To unlatch and pull out a plug-in transceiver, a finger swings this handle forward through 90° with under 30 N, then draws the module out with up to 12.5 N. Sizes are in mm from the pivot axis: it turns on two 1.6 pins, 13.8 across their ends, on a nose 12.7 wide that reaches 1.55 ahead and 9.1 below; it must lift a latch's two 0.6 pins (8.4 across their ends, on a head 7.4 wide, 0.33 ahead and 0.37 below when shut) by 0.7, and come to rest on a deck 1.1 below the axis. The pins stand on ears 10 apart inside, which rise 0.8 above the axis; between them and the latch's head, 3.7 to 5 from the middle, the deck has grooves 0.15 deep that end 0.75 behind the axis. From 0.05 behind the axis a lug fills each groove from 4.35 outward and slopes up to 0.48 below the axis at the groove's end; the open handle's cheeks must lie inside these lugs, which keep its arms from springing off the pins. Shut, it lies under the nose against a stop 2.75 behind the axis and must click past a 1.56 wide tooth whose tip is 1.05 behind and 9.3 below; neighbouring modules sit at 14.25 pitch, and 500,000 are made a year.

The handle has to spring over its pins and click, so it is half-hard 304 strip, 0.4 thick, folded in a progressive die.

- The arms are 12.9 apart inside and 13.7 outside. Each springs out 0.45 to pass its pin, which saves a rivet and keeps clear of the neighbours.
- Flanges fold inward at the top and end in cheeks with 0.7 holes for the latch's pins. The 90° swing lifts them by 0.33 + 0.37 = 0.70.
- The flanges' rear edges are 1.1 behind the axis, so they land on the deck at 90°.
- The crossbar is 2.4 wide, with a small finger tab. An embossed dimple 0.3 high overlaps the tooth by 0.19 in radius; less 0.05 of pivot play, the bar bows about 0.14. I estimate 6 N, to be tested.

The 1.7 pivot holes run into the upper bends, since the flanges lie close above the axis. I accept that and will gauge the holes after folding.

CAD program (CadQuery, mm):

```python
"""Bail, shut. The pivot axis runs along y at x = -7.15, z = 9.75; the front is toward -x and up is +z."""

import math

import cadquery as cq

HEIGHT = 8.55
LOW = 1.4
MID = LOW + HEIGHT / 2
PIN_PLAY = 0.1
NOSE_W = 13.7  # over the arms; the nose between them is 12.7
KNEE_Z = 4.5
DECK_Z = 8.65
PIVOT_X = -7.15
PIVOT_Z = 9.75
PIVOT_D = 1.6
EAR_Y, EAR_Z = 5.0, PIVOT_Z + PIVOT_D / 2
BAIL_T = 0.4
BAIL_H = 11.1
BAIL_R = BAIL_T
ARM_X, BAR_X, TAB_X, TAB_W = (-8.8, -5.1), (-6.8, -4.4), -7.2, 2.8
FLANGE_X = (-8.3, PIVOT_X + PIVOT_Z - DECK_Z)  # its rear edge lands on the deck when the bail is open
CHEEK_Y, CHEEK_R = 3.8, 0.83
DIMPLE_X, DIMPLE_D, DIMPLE_H = -5.35, 0.6, 0.3
PIN_X = PIVOT_X - 0.33
PIN_Z = PIVOT_Z - 0.37
PIN_D = 0.6


def across(y=0):
    """The workplane at y on which a side view (x, z) is drawn; it faces -y."""
    return cq.Workplane("XZ", origin=(0, y, 0))


def bend(dx, dz):
    """The radius of an arc that leaves a vertical line and ends dx and dz away."""
    return (dx**2 + dz**2) / (2 * abs(dx))


def bail_strip():
    """The bent strip, as wide as the whole bail."""
    side, outer = NOSE_W / 2, BAIL_R + BAIL_T
    root = BAIL_H - outer
    return (
        cq.Workplane("YZ", origin=(ARM_X[0], 0, 0))
        .moveTo(0, 0)
        .lineTo(side - outer, 0)
        .radiusArc((side, outer), -outer)
        .lineTo(side, root)
        .radiusArc((side - outer, BAIL_H), -outer)
        .lineTo(CHEEK_Y + outer, BAIL_H)
        .radiusArc((CHEEK_Y, root), -outer)
        .lineTo(CHEEK_Y + BAIL_T, root)
        .radiusArc((CHEEK_Y + outer, BAIL_H - BAIL_T), BAIL_R)
        .lineTo(side - outer, BAIL_H - BAIL_T)
        .radiusArc((side - BAIL_T, root), BAIL_R)
        .lineTo(side - BAIL_T, outer)
        .radiusArc((side - outer, BAIL_T), BAIL_R)
        .lineTo(0, BAIL_T)
        .close()
        .extrude(BAR_X[1] - ARM_X[0])
        .mirror("XZ", union=True)
    )


def bail_arm():
    """Side view of the bail."""
    knee = [bend(bar - x, KNEE_Z - BAIL_T) for x, bar in zip(ARM_X, BAR_X)]
    ear = [bend(flange - x, EAR_Z - PIVOT_Z) for x, flange in zip(ARM_X, FLANGE_X)]
    return (
        across()
        .moveTo(BAR_X[0], 0)
        .lineTo(BAR_X[1], 0)
        .lineTo(BAR_X[1], BAIL_T)
        .radiusArc((ARM_X[1], KNEE_Z), knee[1])
        .lineTo(ARM_X[1], PIVOT_Z)
        .radiusArc((FLANGE_X[1], EAR_Z), -ear[1])
        .lineTo(FLANGE_X[1], BAIL_H)
        .lineTo(FLANGE_X[0], BAIL_H)
        .lineTo(FLANGE_X[0], EAR_Z)
        .radiusArc((ARM_X[0], PIVOT_Z), -ear[0])
        .lineTo(ARM_X[0], KNEE_Z)
        .radiusArc((BAR_X[0], BAIL_T), -knee[0])
        .close()
    )


def bail_cheek(y):
    """Side view of a cheek, which carries one of the latch's crank pins."""
    root = BAIL_H - BAIL_T - BAIL_R

    def rim(angle):
        a = math.radians(angle)
        return PIN_X + CHEEK_R * math.cos(a), PIN_Z + CHEEK_R * math.sin(a)

    return (
        across(y)
        .moveTo(FLANGE_X[0], root)
        .lineTo(FLANGE_X[1], root)
        .lineTo(FLANGE_X[1], PIVOT_Z)
        .lineTo(*rim(317))
        .threePointArc(rim(238.5), rim(160))
        .close()
        .moveTo(PIN_X, PIN_Z)
        .circle((PIN_D + PIN_PLAY) / 2)
    )


arm, cheek = NOSE_W / 2 - BAIL_T / 2, CHEEK_Y + BAIL_T / 2

bail = bail_strip().intersect(bail_arm().extrude(NOSE_W, both=True))

for x in (ARM_X[0], FLANGE_X[0]), (FLANGE_X[1], ARM_X[1]):
    bail = bail.cut(
        cq.Workplane(origin=(x[0], -EAR_Y, MID)).box(x[1] - x[0], 2 * EAR_Y, BAIL_H - MID, centered=False)
    )

for y in cheek, -cheek:
    bail = bail.union(bail_cheek(y).extrude(BAIL_T / 2, both=True))

for y in arm, -arm:
    bail = bail.cut(
        across(y)
        .moveTo(PIVOT_X, PIVOT_Z)
        .circle((PIVOT_D + PIN_PLAY) / 2)
        .extrude(BAIL_T + BAIL_R, both=True)
    )

# finger tab
tab = (
    cq.Workplane(origin=(TAB_X, -TAB_W / 2, 0))
    .box(BAR_X[1] - 1 - TAB_X, TAB_W, BAIL_T, centered=False)
    .edges("|Z")
    .fillet(0.4)
)
bail = bail.union(tab)

# detent dimple
dimple = cq.Workplane(
    obj=cq.Solid.makeCone(DIMPLE_D / 2 + DIMPLE_H, DIMPLE_D / 2, DIMPLE_H, pnt=cq.Vector(DIMPLE_X, 0, 0))
)
bail = bail.union(dimple.translate((0, 0, BAIL_T))).cut(dimple)

result = bail
```
